- Presses the top end of a fixed, thin-walled guide tube into a half-round saddle. The tube is 70 mm across with a 1.5 mm wall.
- Datum: tube axis.
- The saddle is 12 mm high and ends 0.5 mm behind the axis. It has two M5 threads, 14 deep, 41 mm left and right at mid-height, facing forward. Screws are M5 x 40.
- The tube must stay round, because other tubes slide inside it.
- Loads: 20 N of hanging tubes downward; at worst 840 N forward, when someone pushes the lowered end of the lift.
- One in each robot, 120 a year; indoors and dry.

A thin tube is easily squeezed oval, so the clamp holds it all round its half and needs little force. Its half bore is 70 mm, the tube's own size, and it stops 0.5 mm short of the axis. With the saddle's 0.5 mm that leaves a 1 mm gap, so the screws press on the tube and not on the saddle.

At 1 N m an M5 screw pulls about 1 kN. Two give 2 kN, more than the 840 N that pushes forward. With a friction of 0.1 on both halves they hold 400 N downward, twenty times the weight.

The piece is cut by laser from 12 mm 6061 plate, as high as the saddle; the half bore is then milled and the screw holes drilled. The ring is 6 mm thick in front. The ears' front faces lie 28 mm from the axis, which leaves the 40 mm screws 11.5 mm of thread. The ears' outer corners have rounds of only 1 mm, so the flat seat reaches 5 mm outside the screws' axes, 0.75 mm past the edge of the 8.5 mm heads. Rounds of 4 mm, as in the corners beside the ring, would start only 2 mm outside the axes, and the heads would hang 2.25 mm over them and sit unevenly.

The model, in FreeCAD:

```python
"""Column clamp. The tube's axis is the z axis, and front is -y; heights count from the top of the robot's rail, 208 above the clamp's top."""

import FreeCAD as App
import Part
from FreeCAD import Vector

BACK = Vector(0, 1, 0)
BOTH = (-1, 1)
CLEAR = {2: 2.4, 3: 3.4, 4: 4.5, 5: 5.5, 6: 6.6, 8: 9}
COLUMN_TOP = -208
SADDLE_T = 12
CLAMP_SCREW_X = 41
CLAMP_GAP = 0.5
CLAMP_DEPTH = 28
TUBES = (70, 64, 58, 52, 46, 40, 34)


def drilled(shape, spots, d, depth, way):
    """Holes into a face that looks that way."""
    return shape.cut([Part.makeCylinder(d / 2, depth, p, -way) for p in spots])


def front_uprights(shape):
    """The upright edges at the front."""
    return [e for e in shape.Edges if e.BoundBox.ZLength > SADDLE_T / 2 and e.CenterOfMass.y < -20]


ear = CLAMP_SCREW_X + 6
bottom = COLUMN_TOP - SADDLE_T

clamp = Part.makeCylinder(TUBES[0] / 2 + 6, SADDLE_T, Vector(0, 0, bottom))
clamp = clamp.fuse(Part.makeBox(2 * ear, 2 * CLAMP_DEPTH, SADDLE_T, Vector(-ear, -CLAMP_DEPTH, bottom))).removeSplitter()
clamp = clamp.makeFillet(4, [e for e in front_uprights(clamp) if abs(e.CenterOfMass.x) < CLAMP_SCREW_X])
clamp = clamp.makeFillet(1, [e for e in front_uprights(clamp) if abs(e.CenterOfMass.x) > CLAMP_SCREW_X])  # small, so that the screws' heads sit flat
clamp = clamp.cut(Part.makeCylinder(TUBES[0] / 2, SADDLE_T + 2, Vector(0, 0, bottom - 1)))
clamp = clamp.cut(Part.makeBox(3 * ear, 3 * ear, SADDLE_T + 2, Vector(-1.5 * ear, -CLAMP_GAP, bottom - 1)))
clamp = drilled(clamp, [Vector(s * CLAMP_SCREW_X, -CLAMP_GAP, COLUMN_TOP - SADDLE_T / 2) for s in BOTH], CLEAR[5], 30, BACK)

result = clamp
Part.show(result)
```
